- Centres two DN100 vacuum flanges on each other, and supports the rubber O-ring between them from inside.
- Datum: bore axis, midway between the flange faces. Each flange has a recess 102 mm in diameter and at least 4.5 mm deep.
- The O-ring is 108 mm inside, with a 5.3 mm cord. It should be squeezed by about a quarter when the joint is tight.
- The 100 mm bore must stay clear.
- Atmosphere pushes the O-ring inward. The ring and O-ring are handled together, so the O-ring must stay on.
- Ultra-high vacuum; bake-out at 200 °C.
- Two per valve, 2,000 a year.

The flanges close onto the ring's web, so the web's width sets the squeeze: 3.9 mm takes 26% off a 5.3 mm cord.

Lips 101.7 mm in diameter enter both recesses with 0.15 mm of radial clearance. They are 2 mm high, well short of the 4.5 mm floor, so they never hold the flanges apart. With the bore at 100 mm, the lips are 0.85 mm thick.

The outside of the web is a shallow vee with 20 degree flanks, placed so that the cord touches both. Its edges are 109.1 mm across, larger than the 108 mm O-ring, which therefore has to be stretched on and stays there during handling.

The ring faces the vacuum and carries the inward push of the cord, so it is 304. It is turned, with bore, lips and vee on one axis.

CAD program (build123d, mm):

```python
"""Centring ring."""

from math import cos, radians, tan
from build123d import *

BORE = 100
LIP_D = 101.7
LIP_H = 2
WEB = 3.9
CORD = 5.3
CORD_ID = 108
VEE = 20


def disc(d, z0, z1, mode=Mode.ADD):
    with Locations((0, 0, (z0 + z1) / 2)):
        Cylinder(d / 2, abs(z1 - z0), mode=mode)


def both(size):
    return -size / 2, size / 2


def cord_seat(side):
    """The vee that holds the O-ring, from inside (-1) or outside (1), as (radius, height)."""
    root = (CORD_ID + CORD) / 2 + side * CORD / 2 / cos(radians(VEE))
    edge = root - side * WEB / 2 * tan(radians(VEE))
    return [(edge, -WEB / 2), (root, 0), (edge, WEB / 2)]


with BuildPart() as p:
    with BuildSketch(Plane.XZ):
        Polygon((0, -WEB / 2), *cord_seat(-1), (0, WEB / 2), align=None)
    revolve(axis=Axis.Z)
    disc(LIP_D, *both(WEB + 2 * LIP_H))
    Hole(BORE / 2)

result = p.part
```
